A rotary table's body tilts on two journals, each running in an 18 mm iron cheek. At each end this part, drawn in by an M10 socket screw, must clamp the cheek against the body's shoulder and add its own grip against rotation.

Take the cheek's outer face as datum. The bore is 28 mm and the journal 27.96 mm, ending 0.5 mm below the face. A slot 16 mm wide and 4 mm deep crosses the journal's end, with a clearance hole for the screw in its middle. The cheek's top is rounded to 22.5 mm about the axis, with a 0.5 mm broken edge. The screw's head is 16 mm across.

Screw pull is 15 kN normally and 22 kN for heavy cuts. The part must turn with the journal when slack. Two go on each table: 2,000 a year.

Friction needs radius, so the cap covers the whole rounded top of the cheek: 46 mm across. Its contact runs from the bore's edge at 14 mm to 22 mm, a mean of 18 mm. At 15 kN and a friction of 0.1 that holds 27 N m.

This grip only counts if the cap can't slip on the journal. A tongue 15.92 mm wide fits the 16 mm slot. It is 4 mm long while the slot's floor lies 4.5 mm below the cheek's face, so the cap always seats on the cheek and never on the journal. The 0.08 mm of play lets it slide in, at the price of about 0.4 degrees of movement before the tongue drives.

The disc is 10 mm thick, since it spans from the screw's head to the cheek. It is turned from free-cutting steel bar with a 10.5 mm hole, the tongue's flanks are milled, and it is plated against coolant.

The model, in OpenSCAD:

```openscad
// Cap. Its clamping face is z = 0.

$fn = 96;

cap_d = 46;
cap_t = 10;
cap_chamfer = 1;

// keys each cap to its trunnion
tongue_d = 27;
tongue_w = 16;
tongue_l = 4;
tongue_play = 0.08;

hole_d = 10.5;
eps = 0.01;

module body() {
    rotate_extrude()
        polygon([
            [0, 0],
            [cap_d / 2, 0],
            [cap_d / 2, cap_t - cap_chamfer],
            [cap_d / 2 - cap_chamfer, cap_t],
            [0, cap_t]
        ]);
}

module tongue() {
    translate([0, 0, -tongue_l])
        linear_extrude(tongue_l + eps)
            intersection() {
                circle(d = tongue_d);
                square([tongue_w - tongue_play, tongue_d + 1], center = true);
            }
}

module cap() {
    difference() {
        union() {
            body();
            tongue();
        }
        translate([0, 0, -tongue_l - eps])
            cylinder(d = hole_d, h = tongue_l + cap_t + 2 * eps);
    }
}

cap();
```
